This is the rear cover of a low robot, 300 a year. It gets knocked, and it must come off while the turning deck above stays on.

Sizes are in mm from the floor and the drive axle. In plan the sides lie 325 from the centreline, and the tail is an arc of 540 radius ending 465 behind the axle, with bevelled corners. The cover meets a steel skirt at 72 high and the front cover at the axle, where the roofline is 243. The deck's underside is at 249.

A lift sleeve rises through the roof: radius 276 about the centre, with a lobe of radius 46 centred 249 behind and 67 right. A rear panel, 263 to each side at its top edge, 159 high, and 272 at the skirt, fills the tail. The wheel trim has a radius of 117 about the axle, 90 high. M5 threads are 175 and 207 behind, 84 high, on both sides. At the axle an M3 screw on each side, 215 high, holds a strip over the seam of both covers.

A part this large at 300 a year suits vacuum forming, which needs only a simple former. I use ABS sheet, tough enough for knocks and coloured right through. The draw about doubles its area, so it starts 6 mm thick to leave about the 3.1 mm drawn, on average.

Forming asks for draft and soft edges. The walls lean in by 1.5 degrees, lean further above 190 mm, and meet the roof in a 9 mm radius.

The roof stays at 243 mm, so 6 mm remain under the deck. Its opening follows the sleeve with about 5 mm of air and is open toward the axle, where it is widest. The shell can therefore slide straight back. Its four main screws enter from the sides, none from above.

A router then cuts the hem half a millimetre above the skirt, the wheel arches, the tail window and the screw holes. These are 6.5 mm for M5, since formed sheet varies. On each side, a half-round notch at the seam passes a small screw shared with the front cover.

The part in build123d (millimetres):

```python
"""Rear shell. All its screws are reached from the sides, and it slides off to the rear under the deck.
It is drawn as a front half: its tail points to -x and its right side to -y. The origin lies on the floor below the axle."""

import functools
import math
from build123d import *

RAIL_T = 4.76
PLATE_T = 7.94
HALF_W, END_X, END_R = 325, 465, 540
END_ARC, BEVEL = 28, 32  # half the angle of an end; a bevel's angle to the side
SIDE_R, NOSE_R, NOSE_FLAT = 50, 40, 5  # the bends at both ends of a bevel, and the straight next to the round end
BASE_Z, SKIRT_TOP = 28, 72
BASE_TOP = BASE_Z + PLATE_T
LUG_X = 191
LUG_PITCH = 32
LUG_HIGH = 84
LUG_TOP = 90
WALL, DRAFT, SEAM = 3.1, 1.5, 1
LOW_Z, ROOF_Z, SHOULDER_Z, SHOULDER_IN = 185, 243, 190, 15
RAMP_X0, RAMP_X1 = -100, -24
EDGE_R, BLEND_R, CREASE_R = 13, 20, 60
TOWER_R, TOWER_IN, ROOF_EDGE, COVE_R = 302, 8, 9, 4
HATCH_GAP = 7  # the platform rises through the hatch
DIMPLE_D, DIMPLE_FLOOR = 34, 16
DIMPLES = [(-420, side * 128) for side in (-1, 1)]
NOTCH, SHELL_HOLE = (70, 66), 6.5
SEAM_Z = 215
SEAM_HOLE = 5
PANEL_TOP = 159
PANEL_HALF = 263
PANEL_FOOT_HALF = 272
WHEEL_R = 90
ARCH_R = 117
TURN_MODULE = 2.5
RING_TEETH = 184
TURN_TEETH = 22
TURN_AT = 15
TURN_R = TURN_MODULE * (RING_TEETH + TURN_TEETH) / 2
PLATFORM_R = 274
PLATFORM_LOBE = 44
LOBE_AT = math.degrees(math.acos((PLATFORM_R - PLATFORM_LOBE) / TURN_R))  # where the straights to the lobe leave the circle
TRAY_POST, FRONT_POST = 95, 35
TRAY_Z = BASE_TOP + TRAY_POST
TRAY_TOP = TRAY_Z + RAIL_T
POST_PLAY = 0.1
DIMPLE_DEEP = LOW_Z - WALL - POST_PLAY - TRAY_TOP - FRONT_POST
LIDAR_X = -418


def polar(r, angle, centre=(0, 0)):
    return (centre[0] + r * math.cos(math.radians(angle)), centre[1] + r * math.sin(math.radians(angle)))


def at(z, points):
    return [(x, y, z) for x, y in points]


END_C = (END_R - END_X, 0)
NOSE_C = polar(NOSE_FLAT, 90 - END_ARC, polar(END_R - NOSE_R, 180 - END_ARC, END_C))
BEVEL_L = (HALF_W - SIDE_R - polar(NOSE_R - SIDE_R, 90 + BEVEL, NOSE_C)[1]) / math.sin(math.radians(BEVEL))
SIDE_C = polar(BEVEL_L, BEVEL, polar(NOSE_R - SIDE_R, 90 + BEVEL, NOSE_C))
UP = (Align.CENTER, Align.CENTER, Align.MIN)


def rim_line(inset, back):
    """The line round the front half of the body, moved in by inset, from x = back on the +y side to the -y side."""
    flip, turn = lambda p: (p[0], -p[1]), 90 - BEVEL - END_ARC
    arcs = [(SIDE_C, SIDE_R, 90, BEVEL), (NOSE_C, NOSE_R, 90 + BEVEL, turn), (END_C, END_R, 180 - END_ARC, 2 * END_ARC), (flip(NOSE_C), NOSE_R, 180 + END_ARC, turn), (flip(SIDE_C), SIDE_R, 270 - BEVEL, BEVEL)]
    with BuildLine() as rim:
        last = (back, HALF_W - inset)
        for centre, r, start, size in arcs:
            Line(last, polar(r - inset, start, centre))
            last = CenterArc(centre, r - inset, start, size) @ 1
        Line(last, (back, inset - HALF_W))
    return rim.wire()


def half_plan(inset, back):
    """The front half of the body's outline, cut square at x = back."""
    rim = rim_line(inset, back)
    with BuildSketch() as plan:
        with BuildLine():
            add(rim)
            Line((back, inset - HALF_W), (back, HALF_W - inset))
        make_face()
    return plan.sketch


def lift_outline(grow):
    """The platform's circle with the lobe for the turn pinion on +x, moved out by grow."""
    with BuildSketch() as plan:
        with BuildLine():
            circle = CenterArc((0, 0), PLATFORM_R + grow, LOBE_AT, 360 - 2 * LOBE_AT)
            lobe = CenterArc((TURN_R, 0), PLATFORM_LOBE + grow, -LOBE_AT, 2 * LOBE_AT)
            Line(circle @ 1, lobe @ 0)
            Line(lobe @ 1, circle @ 0)
        make_face()
    return plan.sketch


def lean(z):
    """How far a shell's wall has leant in at that height."""
    return (z - LUG_TOP - 6) * math.tan(math.radians(DRAFT))


SHOULDER = math.degrees(math.atan2(SHOULDER_IN - lean(SHOULDER_Z), ROOF_Z - SHOULDER_Z))


def front_roof(wall):
    """The low front, the ramp, and the round tower that rises from them under the deck."""
    slope, rake, over = (ROOF_Z - LOW_Z) / (RAMP_X1 - RAMP_X0), TOWER_IN / (ROOF_Z - LOW_Z), ROOF_Z + 10
    foot, low = RAMP_X0 + wall * math.tan(math.atan(slope) / 2), LOW_Z - wall
    with BuildPart() as roof:
        with BuildSketch(Plane.XZ) as step:
            Polygon((-500, 0), (400, 0), (400, over), (foot + (over - low) / slope, over), (foot, low), (-500, low), align=None)
            fillet(step.vertices().sort_by_distance((foot, low))[0], BLEND_R + wall)
        extrude(amount=400, both=True)
        with Locations((0, 0, low)):
            Cone(TOWER_R - wall, TOWER_R - wall - rake * (over - low), over - low, align=UP)
        fillet([e for e in roof.edges() if all(abs((e @ t).Y) < TOWER_R for t in (0, 1)) and (e @ 0.5).Z < over - 0.1 and (e @ 0.5).Z > 1], COVE_R + wall)
    return roof.part


@functools.cache
def shell_form(front, wall):
    """A shell's solid shape, drawn as a front one, or with wall the room inside it. It runs on past the seam and the hem."""
    back, foot = 30, SKIRT_TOP - 25
    plan, outer, step = half_plan(lean(foot) + wall, 2 * back), lambda e: e.center().X < back - 0.1, front and front_roof(wall)
    with BuildPart() as form:
        extrude(Pos(0, 0, foot) * plan, SHOULDER_Z - foot, taper=DRAFT)
        extrude(form.faces().sort_by(Axis.Z)[-1], ROOF_Z + 8 - SHOULDER_Z, taper=SHOULDER)
        split(bisect_by=Plane.YZ.offset(back), keep=Keep.BOTTOM)
        fillet([e for e in form.edges().filter_by(Plane.XY) if abs(e.center().Z - SHOULDER_Z) < 0.1 and outer(e)], CREASE_R - wall)
        if front:
            add(step, mode=Mode.INTERSECT)
            slopes = [e for f in form.faces() if 0.6 < f.normal_at().Z and f.center().Z < ROOF_Z for e in f.edges()]
            fillet([e for e in slopes if sum(map(e.is_same, slopes)) == 1 and (e @ 0.5).Z < ROOF_Z and math.hypot((e @ 0.5).X, (e @ 0.5).Y) > TOWER_R + 15], EDGE_R - wall)
        split(bisect_by=Plane.XY.offset(ROOF_Z - wall), keep=Keep.BOTTOM)
        fillet([e for e in form.faces().sort_by(Axis.Z)[-1].edges() if outer(e)], ROOF_EDGE - wall)
        if front:
            grow = wall * math.tan(math.atan2(DIMPLE_DEEP, (DIMPLE_D - DIMPLE_FLOOR) / 2) / 2)
            with BuildSketch(Plane.XZ, mode=Mode.PRIVATE) as dimple:
                Polygon((0, -DIMPLE_DEEP), (DIMPLE_FLOOR / 2 + grow, -DIMPLE_DEEP), (DIMPLE_D / 2 + grow, 0), (DIMPLE_D, 0), (DIMPLE_D, 1), (0, 1), align=None)
                fillet(dimple.vertices().sort_by_distance((DIMPLE_D / 2, 0))[0], 8 - wall)
                fillet(dimple.vertices().sort_by_distance((DIMPLE_FLOOR / 2, -DIMPLE_DEEP))[0], 4 + wall)
            with Locations(at(LOW_Z - wall, DIMPLES)):
                add(Solid.revolve(dimple.sketch.face(), 360, Axis.Z), mode=Mode.SUBTRACT)
    return form.part


def panel_window():
    """The opening for an end panel, seen along x."""
    rake = (PANEL_FOOT_HALF - PANEL_HALF) / (PANEL_TOP - SKIRT_TOP)
    with BuildSketch() as window:
        top = PANEL_HALF + 1
        foot = top + rake * (PANEL_TOP + 11 - SKIRT_TOP)
        Polygon((-foot, SKIRT_TOP - 10), (foot, SKIRT_TOP - 10), (top, PANEL_TOP + 1), (-top, PANEL_TOP + 1), align=None)
        fillet(window.vertices().group_by(Axis.Y)[-1], 3.2)
    return window.sketch


def shell_openings(front):
    """What is routed out of the roof."""
    hatch = Rot(0, 0, TURN_AT if front else TURN_AT + 180) * lift_outline(HATCH_GAP)
    with BuildSketch() as openings:
        add(hatch)
        if front:
            with Locations((LIDAR_X + 2, 0)):
                RectangleRounded(*NOTCH, 3.5)
    return openings.sketch


front = False

outside, inside, openings, window = shell_form(front, 0), shell_form(front, WALL), shell_openings(front), panel_window()
with BuildPart() as half:
    add(outside)
    add(inside, mode=Mode.SUBTRACT)
    split(bisect_by=Plane.XY.offset(SKIRT_TOP + SEAM / 2))
    split(bisect_by=Plane.YZ.offset(-SEAM), keep=Keep.BOTTOM)
    with BuildSketch(Plane.XY.offset(LOW_Z - 15)):
        add(openings)
        if front:
            with Locations(DIMPLES):
                Circle(SHELL_HOLE / 2)
    extrude(amount=100, mode=Mode.SUBTRACT)
    with BuildSketch(Plane.XZ):
        with Locations((0, WHEEL_R)):
            Circle(ARCH_R + 0.5)
        with Locations((-LUG_X, LUG_HIGH)), GridLocations(LUG_PITCH, 0, 2, 1):
            Circle(SHELL_HOLE / 2)
        with Locations((0, SEAM_Z)):
            Circle(SEAM_HOLE / 2)
    extrude(amount=400, both=True, mode=Mode.SUBTRACT)
    extrude(Plane.YZ.offset(-350) * window, 150, dir=(-1, 0, 0), mode=Mode.SUBTRACT)

result = half.part
```
